- Closes the top of a plug-in optical module, 200,000 a year. Datum: nose at x 0, body underside at z 0, mm.
- Sits on the body's walls at z 6.85, or 5.1 ahead of x 15; must seal that seam against radio noise. Top at z 8.5 behind x 20, 18.35 wide.
- Host connector: full width ends by x 65.3. Beyond that only a lip, at most 15 wide, above z 7.75, ending by x 72, to shelter the card edge at x 70.7.
- M1.6 screws at x 13.1 and 62.5, y ±6.35. At the front a nose cap lies over it, underside z 9.3.
- Stops a sprung release bridge at x 3.3, z 8.75 to 9.15; 2.6 N.
- Holds the port flange's upper edge: x 10.2 to 11.3, 12.3 wide, up to z 8.2.
- Presses a 9 x 10 heat pad, centred at x 52.5, to 0.7 on the board's back at z 6.25.
- Squeezes two stacked gaskets round the fibre ribbon, together 6 high, to 5: x 18.7 to 20.2, z 1 to 6.
- On both sides, forms the upper part of the faces that the host cage's latch flaps bear on: x 38.6, down to z 5.7, clear of the release tips, whose top is at z 5.55.
- Carries a label 29 x 16, 0.1 thick, centred at x 42.

The lip decides the thickness. Between z 7.75 and 8.5 there is 0.75, so the lip is 0.7 thick. It is 13.5 wide and ends at x 71.8, which covers the card edge by 1.1 and leaves 0.2 for scatter. A 30 N knock on its end gives 30 x 6.7 / (13.5 x 0.7² / 6) = 182 MPa, under the 220 or so at which cast zinc yields.

Zinc, hot-chamber cast and nickel plated, fills such sections and conducts along the seam. The die parts in the middle of the lip, and the holes and countersinks are cored.

- A rim drops inside the walls and laps the seam. Grooves 0.75 wide and 0.45 deep take a 0.6 conductive cord, squeezed by a quarter.
- A tongue runs forward under the nose cap; its front face is the bridge's stop. Open slots let the nose screws through.
- A raised seat reaches down to z 6.95 for the heat pad.
- A recess 0.15 deep keeps the label below the surface.

The model, in FreeCAD:

```python
"""Cover."""

import FreeCAD as App
import Part
from FreeCAD import Vector
from math import radians, sin, tan

LENGTH, HALF, HEIGHT = 72.4, 18.35 / 2, 8.5
SHOULDER = LENGTH - 52.4
STOP_FACE = LENGTH - 4.2
LATCH_FACE = STOP_FACE - 29.6  # the cage's flaps stand against it
LATCH_EASE = 0.3  # its outer edge is eased, so that a lifted flap rides over it
WALL_END = STOP_FACE - 2.9 - 0.2  # walls and the full width of the cover end 0.2 before the host's connector
THIN_LIP_END = STOP_FACE + 3.6  # the lip runs in over the card edge
CARD_BACK = HEIGHT - 2.25
NOSE = 15
NOSE_SEAM = 5.1
SEAM = 6.85
COLLAR, COLLAR_END, COLLAR_TOP = 15.5, 18.5, 9.3
THIN_LIP = 0.7
THIN_LIP_HALF = 6.75
LABEL_X = 42
LABEL_LENGTH = 29
LABEL_WIDTH = 16
LABEL_R = 1.2
LABEL_RECESS = 0.15
EDGE = 0.25
CORNER = 0.5
POCKET_R = 0.7
PLAY = 0.05
FIT = 0.1
DRAFT = 2
FINE_DRAFT = 1
TONGUE_HALF = 7.6
COVER_PARTING = HEIGHT - THIN_LIP / 2
MOUTH_END = 11.6
MOUTH_HALF = 6.4
MOUTH_FLOOR = -0.7
GROOVE = 0.6
NECK_HALF = 4.6
BAY = 15.8
BULKHEAD = 2.7
ROOM_HALF = 6.9
ROOF = 7.7
RIM = 0.8
RIBS, RIB, RIB_Y, RELIEVED = (32, 42.5, 58.6), 1.2, 6, 0.2  # stops over the board's edges
BOSS, BOSS_Y, REAR_WALL = 3.2, 4.8, 1.3
SLOT_HALF = 2.75
SLOT_HEIGHT = 5
BEAD_FRONT = 19
BEAD_LENGTH = 41
BEAD_GROOVE = 0.75
BEAD_DEPTH = 0.45
HEAD = 2.4
HEAD_RIM = 0.1
CLEARANCE = 1.7
SCREW_Y = 6.35
NOSE_SCREW_X = 13.1
REAR_SCREW_X = 62.5
STRIP = 0.4
RUN = 0.15
BRIDGE_REAR = 3.3
DIP_Y = 8
ARM_Z = HEIGHT / 2
TIP_HALF = 1.3
TIP_SLOT_END = 43
PORT_X, AXIS = 9.9, 3.5
PORT_FLOOR = 0.3
FLANGE = 1.1
FLANGE_WIDTH = 12.3
MT_LENGTH = 8
PIN_HEAD = 0.4
KEEPER = 0.3
BAY_END = PORT_X + MT_LENGTH + KEEPER
LENS_X = 49.5
PAD_X, PAD_SIZE, PAD, PAD_SQUEEZE = LENS_X + 3, (9, 10), 1, 0.3  # each pad is squeezed by this share
GASKET = 1.5
GASKET_END = BAY_END + PIN_HEAD + FIT + GASKET
BOARD_NECK = 4.55


def outline(corners, radius=0):
    """A plan through corners (u, v), or (u, v, radius) where one has a radius of its own."""
    return [(*c, radius)[:3] for c in corners]


def span(u0, u1, v0, v1, radius=0):
    """A rectangle between its four edges."""
    return outline([(u0, v0), (u1, v0), (u1, v1), (u0, v1)], radius)


def loop(plan, z, growth=0):
    """The wire of a counterclockwise plan at height z; growth moves a plan with rounded corners outwards."""
    runs = []
    for i, (u, v, r) in enumerate(plan):
        corner = Vector(u, v, z)
        if not r:
            runs.append([corner])
            continue
        before, after = plan[i - 1], plan[(i + 1) % len(plan)]
        back = (Vector(before[0], before[1], z) - corner).normalize()
        ahead = (Vector(after[0], after[1], z) - corner).normalize()
        inward = (back + ahead).normalize()
        half_angle = back.getAngle(ahead) / 2
        centre = corner + inward * (r / sin(half_angle))
        tangent = r / tan(half_angle)
        convex = ahead.cross(back).z > 0
        scale = (r + growth if convex else r - growth) / r
        arc = (corner + back * tangent, centre - inward * r, corner + ahead * tangent)
        runs.append([centre + (p - centre) * scale for p in arc])
    edges = []
    for i, run in enumerate(runs):
        if len(run) == 3:
            edges.append(Part.Arc(*run).toShape())
        edges.append(Part.LineSegment(run[-1], runs[(i + 1) % len(runs)][0]).toShape())
    return Part.Wire(edges)


def slab(z0, z1, plan, taper=0):
    """A plan extruded from z0 to z1."""
    if taper:
        growth = -abs(z1 - z0) * tan(radians(taper))
        return Part.makeLoft([loop(plan, z0), loop(plan, z1, growth)], True, True)
    return Part.Face(loop(plan, z0)).extrude(Vector(0, 0, z1 - z0))


def prism(points, direction):
    """A polygon extruded along a vector."""
    return Part.Face(Part.makePolygon([*points, points[0]])).extrude(direction)


def mirrored(shape):
    """A shape and its mirror image."""
    return [shape, shape.mirror(Vector(0, 0, 0), Vector(0, 1, 0))]


def both_sides(corners):
    """Half a plan and its mirror image."""
    return [*[(x, -y, *r) for x, y, *r in corners], *reversed(corners)]


def room(inset):
    """Plan of the board's room: it narrows between the rear bosses."""
    return both_sides([(ROOM_FRONT + inset, ROOM_HALF - inset), (BOSS_FRONT - inset, ROOM_HALF - inset),
                       (BOSS_FRONT - inset, BOSS_Y - inset), (WALL_END - REAR_WALL - inset, BOSS_Y - inset)])


SIDES = (-1, 1)
MOUTH = both_sides([(-2, MOUTH_HALF - FIT), (MOUTH_END - FIT, MOUTH_HALF - FIT)])
FERRULE_BAY = both_sides([(MOUTH_END - 2, NECK_HALF - FIT), (BAY + FIT, NECK_HALF - FIT, CORNER + FIT),
                          (BAY + FIT, ROOM_HALF - FIT), (BAY_END - 2 * FIT, ROOM_HALF - FIT)])
ROOM_FRONT, BOSS_FRONT, BOSS_REAR = BAY_END + BULKHEAD, REAR_SCREW_X - BOSS / 2, REAR_SCREW_X + BOSS / 2
MOUTH_ROOF, SLOT_FLOOR = 2 * AXIS - MOUTH_FLOOR, AXIS - SLOT_HEIGHT / 2
FLANGE_SEAT = (PORT_X + PORT_FLOOR, PORT_X + PORT_FLOOR + FLANGE + PLAY + FIT, -FLANGE_WIDTH / 2 - FIT, FLANGE_WIDTH / 2 + FIT, 0.2)
REAR_SCREWS = [(REAR_SCREW_X, s * SCREW_Y) for s in SIDES]
GROOVE_Y = DIP_Y - STRIP / 2 - RUN
BEAD_Y = (ROOM_HALF + GROOVE_Y) / 2

profile = [(COLLAR, SEAM), (WALL_END, SEAM), (WALL_END, HEIGHT - THIN_LIP), (THIN_LIP_END, HEIGHT - THIN_LIP), (THIN_LIP_END, HEIGHT),
           (SHOULDER, HEIGHT), (COLLAR_END, COLLAR_TOP), (COLLAR, COLLAR_TOP)]
cover = prism([Vector(x, HALF, z) for x, z in profile], Vector(0, -2 * HALF, 0))
top_edges = [e for e in cover.Edges
             if abs(e.CenterOfMass.y) > HALF - 0.01 and e.CenterOfMass.z > HEIGHT - 0.01]
cover = cover.makeChamfer(EDGE, top_edges)
seam_edges = [e for e in cover.Edges
              if abs(e.CenterOfMass.y) > HALF - 0.01 and e.CenterOfMass.z < SEAM + 0.01]
cover = cover.makeChamfer(FIT, seam_edges)

# the thin lip is narrower than the body
beside_lip = slab(SEAM, SEAM + HEIGHT, span(WALL_END, LENGTH + 1, THIN_LIP_HALF, HALF + 1, EDGE))
cover = cover.cut(mirrored(beside_lip))
lip_edges = [e for e in cover.Edges
             if e.CenterOfMass.x > THIN_LIP_END - 0.01 and e.CenterOfMass.z > HEIGHT - 0.01]
cover = cover.makeFillet(EDGE, lip_edges)

# tongue under the nose cap; its front is the slider's rear stop
profile = [(BRIDGE_REAR + 0.1, NOSE_SEAM), (NOSE - PLAY, NOSE_SEAM), (NOSE - PLAY, SEAM), (COLLAR, SEAM), (COLLAR, COLLAR_TOP - CORNER),
           (NOSE, COLLAR_TOP - CORNER), (NOSE, COLLAR_TOP), (BRIDGE_REAR, COLLAR_TOP), (BRIDGE_REAR, MOUTH_ROOF + GROOVE)]
tongue = prism([Vector(x, TONGUE_HALF, z) for x, z in profile], Vector(0, -2 * TONGUE_HALF, 0))
cover = cover.fuse(tongue)

# its sides are drafted from the parting
lean = HEIGHT * tan(radians(FINE_DRAFT))
profile = [(TONGUE_HALF - lean, COVER_PARTING - HEIGHT), (HALF, COVER_PARTING),
           (TONGUE_HALF - lean, COVER_PARTING + HEIGHT), (TONGUE_HALF, COVER_PARTING)]
tongue_side = prism([Vector(0, y, z) for y, z in profile], Vector(COLLAR, 0, 0))
cover = cover.cut(mirrored(tongue_side))

# upper latch faces
latch = outline([(LATCH_FACE, GROOVE_Y + FIT), (TIP_SLOT_END - FIT, GROOVE_Y + FIT), (TIP_SLOT_END - FIT, HALF - FIT),
                 (LATCH_FACE + 3 * (LATCH_EASE - FIT), HALF - FIT), (LATCH_FACE, HALF - LATCH_EASE)])
cover = cover.fuse(mirrored(slab(SEAM, ARM_Z + TIP_HALF + RUN, latch)))

# the rim laps the seam
cover = cover.fuse(slab(SEAM, CARD_BACK + RELIEVED, outline(room(FIT), POCKET_R)))
cover = cover.fuse(slab(SEAM, CARD_BACK + RELIEVED, span(REAR_SCREW_X, WALL_END, -BOARD_NECK, BOARD_NECK)))
cover = cover.cut(slab(ROOF, CARD_BACK, outline(room(RIM), CORNER), -DRAFT))

# stops over the board, which the thermal pad presses on to the body's ribs
for x in RIBS:
    rib = slab(ROOF, CARD_BACK + FIT, span(x - RIB / 2, x + RIB / 2, RIB_Y, ROOM_HALF - 2 * FIT, 0.3), DRAFT)
    cover = cover.fuse(mirrored(rib))

# rib that squeezes the gaskets
cover = cover.fuse(slab(SEAM, SLOT_FLOOR + SLOT_HEIGHT, span(BAY_END + PIN_HEAD, GASKET_END - FIT, -SLOT_HALF, SLOT_HALF, 0.3)))

# seat of the thermal pad; it runs on to the rear screws
pad_seat = span(PAD_X - PAD_SIZE[0] / 2 - CORNER, BOSS_REAR, 2 * FIT - ROOM_HALF, ROOM_HALF - 2 * FIT)
cover = cover.fuse(slab(ROOF, CARD_BACK + PAD * (1 - PAD_SQUEEZE), pad_seat))

# grooves for the seam gaskets
bead_r, bead_end = BEAD_GROOVE / 2, BEAD_FRONT + BEAD_LENGTH
front_right, front_left = Vector(BEAD_FRONT, BEAD_Y - bead_r, SEAM), Vector(BEAD_FRONT, BEAD_Y + bead_r, SEAM)
rear_right, rear_left = Vector(bead_end, BEAD_Y - bead_r, SEAM), Vector(bead_end, BEAD_Y + bead_r, SEAM)
bead = Part.Wire([
    Part.LineSegment(front_right, rear_right).toShape(),
    Part.Arc(rear_right, Vector(bead_end + bead_r, BEAD_Y, SEAM), rear_left).toShape(),
    Part.LineSegment(rear_left, front_left).toShape(),
    Part.Arc(front_left, Vector(BEAD_FRONT - bead_r, BEAD_Y, SEAM), front_right).toShape(),
])
cover = cover.cut(mirrored(Part.Face(bead).extrude(Vector(0, 0, BEAD_DEPTH))))

for plan in (MOUTH, FERRULE_BAY):
    cover = cover.cut(slab(MOUTH_ROOF, NOSE_SEAM, outline(plan, CORNER - FIT), -DRAFT))
cover = cover.cut(slab(MOUTH_ROOF, MOUTH_ROOF + GROOVE, span(*FLANGE_SEAT)))

label = span(LABEL_X - LABEL_LENGTH / 2 - 0.2, LABEL_X + LABEL_LENGTH / 2 + 0.2,
             -LABEL_WIDTH / 2 - 0.2, LABEL_WIDTH / 2 + 0.2, LABEL_R + 0.2)
cover = cover.cut(slab(HEIGHT, HEIGHT - LABEL_RECESS, label))

# clearance holes for flush screws
head_r = HEAD / 2 + HEAD_RIM
for x, y in REAR_SCREWS:
    hole = Part.makeCylinder(CLEARANCE / 2, HEIGHT, Vector(x, y, 0))
    countersink = Part.makeCone(head_r, 0, head_r, Vector(x, y, HEIGHT), Vector(0, 0, -1))
    cover = cover.cut(hole.fuse(countersink))

# open slots for the nose screws
nose_slot = span(NOSE_SCREW_X - CLEARANCE / 2, NOSE_SCREW_X + CLEARANCE / 2, SCREW_Y - CLEARANCE / 2, HALF, CLEARANCE / 2 - PLAY)
for end in (NOSE_SEAM, 2 * COVER_PARTING - NOSE_SEAM):
    cover = cover.cut(mirrored(slab(COVER_PARTING, end, nose_slot, -FINE_DRAFT)))

result = cover.removeSplitter()
Part.show(result)
```
